- Carries a servo motor's torque into the hollow input of a robot's turret reducer.
- Datum: the input's flat face, z = 0, on the reducer's axis.
- Input: face 80 mm across, with a 55.96 mm spigot 6 mm high and six M5 threads on a 68 mm circle.
- Driving pinion: module 1.25, 26 teeth, 20° pressure angle, axis 70 mm away, teeth from z = -1 to 15.
- A fixed 45 mm cable tube runs through the middle.
- The gear room's roof is at z = 22.
- Torque 24 N m at peak, about 980 rpm, both directions, in grease.
- Low play matters, since the robot paints to fine lines.
- 400 per year.

The 70 mm centre distance and 26-tooth pinion call for 86 teeth, 110 mm over the tips. At 24 N m the tooth force is 24 / 0.054 = 440 N. On a 14 mm face that is about 60 MPa at the tooth root, so wear and play matter more than strength. Hence 16MnCr5, hobbed and case-hardened.

The pinion's teeth are 1 mm longer at each end, so small height errors don't shorten the contact.

A 56 mm bore, ground after hardening, centres the gear on the spigot and leaves 5.5 mm round the cable tube. Six M5 screws clamp it by friction, with no key to add play. Their heads end at z = 19, 3 mm below the roof. The teeth are cut 0.06 mm thin for running clearance.

The model, in FreeCAD:

```python
"""Centre gear. The input's face, z = 0 in the brief, lies at z = 164 here."""

import math
import FreeCAD as App
import Part
from FreeCAD import Vector


def polar(r, angle):
    return r * math.cos(math.radians(angle)), r * math.sin(math.radians(angle))


def ring(d, count, first=0):
    return [polar(d / 2, first + 360 * k / count) for k in range(count)]


LEAD_IN = 0.5
BACKLASH = 0.06
CLEARANCE = {5: 5.5}
CENTRE_TEETH = (1.25, 86, 164, 178)  # module, teeth, start, end
CENTRE_GEAR = (164, 178, 110, 56)  # start, end, outside, inside
CENTRE_BOLTS = (164, ring(68, 6), 5, 14)  # start, points, size, grip
AXIS = Vector(0, 0, 1)


def spun(profile):
    """A profile (r, z) revolved about z; its seam lies toward -y."""
    points = [Vector(0, -r, z) for r, z in profile]
    face = Part.Face(Part.makePolygon(points + points[:1]))
    return face.revolve(Vector(0, 0, 0), AXIS, 360)


def turned(piece):
    """A ring with a lead-in on every edge that stands out."""
    start, end, outside, inside = piece
    outer, bore = outside / 2, inside / 2
    return spun([
        (outer - LEAD_IN, start),
        (outer, start + LEAD_IN),
        (outer, end - LEAD_IN),
        (outer - LEAD_IN, end),
        (bore + LEAD_IN, end),
        (bore, end - LEAD_IN),
        (bore, start + LEAD_IN),
        (bore + LEAD_IN, start),
    ])


def cleared(blank, bolts):
    start, points, size, grip = bolts
    return blank.cut([Part.makeCylinder(CLEARANCE[size] / 2, grip, Vector(x, y, start)) for x, y in points])


def toothed(blank, gear):
    """Cuts involute teeth of 20 degrees into a blank; one tooth points along x."""
    module, teeth, start, end = gear
    pitch = module * teeth / 2
    base, root, tip = pitch * math.cos(math.radians(20)), pitch - 1.25 * module, pitch + module + 0.1

    def involute(r):
        angle = math.acos(min(1, base / r))
        return math.tan(angle) - angle

    def flank(r, side):
        tooth = (math.pi * module / 2 - BACKLASH) / (2 * pitch) + involute(pitch) - involute(r)
        return Vector(*polar(r, side * (180 / teeth - math.degrees(tooth))), start)

    middle = (root + tip) / 2
    edges = [
        Part.Arc(flank(root, 1), flank(middle, 1), flank(tip, 1)).toShape(),
        Part.LineSegment(flank(tip, 1), flank(tip, -1)).toShape(),
        Part.Arc(flank(tip, -1), flank(middle, -1), flank(root, -1)).toShape(),
        Part.LineSegment(flank(root, -1), flank(root, 1)).toShape(),
    ]
    gap = Part.Face(Part.Wire(edges)).extrude(Vector(0, 0, end - start))
    return blank.cut([gap.rotated(Vector(0, 0, 0), AXIS, (k + 0.5) * 360 / teeth) for k in range(teeth)])


part = turned(CENTRE_GEAR)
part = toothed(part, CENTRE_TEETH)
part = cleared(part, CENTRE_BOLTS)

result = part
Part.show(result)
```
